This is the landing leg of a 25 kg spraying drone. It also carries the tank, whose clamps fit 18 mm round tube and may sit anywhere along its middle.

Measure from the skid's axis, up the leg. The skid's top is at 10 mm, and the leg stands on it inside a fitting that has a 3.4 mm cross hole at 18 mm, square to the skid. At the top, a seat grips the leg from 461 mm upward. It has a shoulder at 490 mm and a 3.4 mm cross hole at 483.3 mm, parallel to the skid.

The leg leans 22.5° outward, square to the skid. A hard landing pushes its foot straight up with 123 N. Fertiliser and pesticide drift over it, and it gets knocked. Each drone has four, so 12,000 a year.

A straight piece of stock tube does this job, and the tank's clamps fix its outside at 18 mm. The greatest bending is at the seat's mouth: the foot lies 461 × sin 22.5° = 176 mm outward, so 123 N give 21.6 N m. With a 2 mm wall the section modulus is 363 mm³ and the stress 60 MPa, about a quarter of the yield of 6061-T6. The leg weighs 130 g.

It is 480 mm long, from the skid's top to the seat's shoulder, so both ends bear and the bolts needn't carry the weight.

The two 3.4 mm cross holes are turned 90° to each other. The upper one runs parallel to the skid and so lies on the neutral axis of the bending. The lower one does cut the stressed sides, but there is hardly any bending that near the foot.

The tube is sawn, drilled in a jig, which sets the angle between the holes, and anodised against the spray.

CAD program (OpenSCAD, mm):

```openscad
// Leg.

$fn = 96;

CLEAR_M3 = 3.4;
ARM_HEIGHT = 506;
BODY_BOTTOM = -32;
SKID_HEIGHT = 15;
SPLAY = 22.5;
LEG_D = 18;
LEG_LENGTH = 480;
SKID_D = 20;
GEAR_WALL = 2;
LEG_START = SKID_D / 2;
SEAT_AT = (ARM_HEIGHT + BODY_BOTTOM - SKID_HEIGHT) / cos(SPLAY);
SEAT_CROSS_Z = -13.5;
TEE_BOLT_Z = 18;
X = [0, 90, 0];   // turns a cylinder from +z to +x
Y = [-90, 0, 0];  // turns a cylinder from +z to +y
eps = 0.01;

LEG_HOLES = [
    [[0, -LEG_D / 2, TEE_BOLT_Z], Y, CLEAR_M3, LEG_D + 2],
    [[-LEG_D / 2, 0, SEAT_AT + SEAT_CROSS_Z], X, CLEAR_M3, LEG_D + 2]
];

// Holes that are cut after moulding or sawing: place, direction, diameter, depth.
module drill(holes) {
    for (hole = holes)
        translate(hole[0])
            rotate(hole[1])
                translate([0, 0, -eps])
                    cylinder(d = hole[2], h = hole[3] + eps);
}

difference() {
    translate([0, 0, LEG_START])
        linear_extrude(height = LEG_LENGTH)
            difference() {
                circle(d = LEG_D);
                circle(r = LEG_D / 2 - GEAR_WALL);
            }
    drill(LEG_HOLES);
}
```
